A letter feeder lifts envelopes with suction cups. Its vacuum hose comes down from above, but the block that feeds the cups has its port in a vertical side face. We need the connection between them, one a year.

Datum: the centre of the port, on the block's face.

- Port: 28.1 mm bore, 9 mm deep, horizontal.
- Hose: 27 mm bore, rubber, with a plain cuff 25 mm long that pushes over the connection. Its axis is vertical, 113 mm out from the face, and the cuff's upper end is 97 mm above the port's axis.
- Envelopes swing past on one side, in a range that begins 22.5 mm from the port's axis.
- The blower draws up to 40 m³/h, and reaches at most 90 mbar below atmosphere.
- The hose hangs on the connection with about 5 N.
- The joint at the block must be airtight and is never undone.

One bent tube does this with no joint between block and hose. A 28 mm tube slips into the 28.1 mm port, where it can be sealed with retaining compound, and stretches the hose's 27 mm bore by 1 mm for a tight grip. On the envelopes' side it leaves 22.5 − 14 = 8.5 mm.

The legs are 122 mm, including the 9 mm inside the block, and 97 mm. The bend has a centre-line radius of 56 mm, twice the diameter. That leaves 66 mm straight at the block and 41 mm at the top, more than the 25 mm cuff needs.

The 2 mm wall keeps a 24 mm bore. Strength is no issue: 5 N at 113 mm gives less than 1 MPa. I choose stainless steel because it needs no coating inside, where flakes could be drawn into the blower.

The model, in CadQuery:

```python
"""Hose riser. The origin is the centre of the tube's end inside the block, 9 mm behind the port's centre on the face; X points into the block, Z up."""

import cadquery as cq

ARM_X = -757
ARM_Z = 2158
SWIVEL_W = 40
RISER_X, RISER_Z, RISER_D, RISER_WALL, RISER_R, RISER_SEAT = -890, 2255, 28, 2, 56, 9
RISER_LEGS = (ARM_X - SWIVEL_W / 2 + RISER_SEAT - RISER_X, RISER_Z - ARM_Z)

path = (
    cq.Workplane("XZ")
    .moveTo(0, 0)
    .lineTo(-RISER_LEGS[0] + RISER_R, 0)
    .tangentArcPoint((-RISER_LEGS[0], RISER_R), relative=False)
    .lineTo(-RISER_LEGS[0], RISER_LEGS[1])
)

result = (
    cq.Workplane("YZ")
    .circle(RISER_D / 2)
    .circle(RISER_D / 2 - RISER_WALL)
    .sweep(path)
)
```
